The wrist of a palletizing robot hangs in a fork and pivots on the end of the forearm. This part is the pivot's axle.

Positions run along the axle from the forearm's middle. Two taper roller bearings, bore 35 mm, have their inner rings from 23 to 40 mm on either side, with a spacer between them. On one side follow a loose sleeve to −72 mm and a fork plate from −72 to −92 mm, bored 35.01 mm. On the other, a bush reaches from 40 to 88 mm and slides in the second fork plate, which is centred at 79.5 mm. Discs with 10.5 mm holes close both ends and must clamp the stack.

Worst load is 2.4 kN down and 240 N m tilting the fork sideways. The axle is pushed in from the bush's side through parts already in place. 150 a year.

Everything on this axle has a 35 mm bore, so one plain diameter serves from end to end. I grind it to 34.98 mm, so that it slides through the inner rings by hand.

The stack measures 180 mm and the shaft 179.4 mm. Each end stays 0.3 mm inside, so the discs clamp the rings, sleeve and bush. M10 threads, 22 mm deep, take their screws.

The end that goes in first has a 20° lead-in, 3 mm long, to find each bore in turn.

Each fork plate carries 1.2 kN of the weight and 240/0.1615 = 1.5 kN of the tilt, about 50 mm from the bearing's middle. That is 136 N m, or 32 MPa in the solid section. I turn the shaft from 42CrMo4 bar, bought quenched and tempered, and grind it.

The part in CadQuery (millimetres):

```python
"""Wrist shaft."""

import math
import cadquery as cq

BLOCK_HALF = 72
SIDE_PLATE_T = 15
HORN_T = 20
WRIST_SHAFT_D = 35
PITCH = 1.5
TAN_20 = math.tan(math.radians(20))

WRIST_BUSH_END = BLOCK_HALF + SIDE_PLATE_T + 1
start, end = 0.3 - BLOCK_HALF - HORN_T, WRIST_BUSH_END - 0.3
r = (WRIST_SHAFT_D - 0.02) / 2  # g6
edge, nose = 1, 3  # nose is the length of a 20 degree lead-in at the start

shaft = (
    cq.Workplane("XZ")
    .polyline([
        (0, start),
        (r - nose * TAN_20, start),
        (r, start + nose),
        (r, end - edge),
        (r - edge, end),
        (0, end),
    ])
    .close()
    .revolve(360, (0, 0), (0, 1))
)

# Threads are drawn at the major diameter.
thread, deep = 10, 22
core = (thread - PITCH) / 2
drill_deep = deep + 3 * PITCH

tapped = (
    cq.Workplane("XZ")
    .polyline([
        (0, 0),
        (thread / 2, 0),
        (thread / 2, -deep),
        (core, -deep),
        (core, -drill_deep),
        (0, -drill_deep - core * TAN_20),
    ])
    .close()
    .revolve(360, (0, 0), (0, 1))
)

result = (
    shaft
    .cut(tapped.translate((0, 0, end)))
    .cut(tapped.mirror("XY").translate((0, 0, start)))
)
```
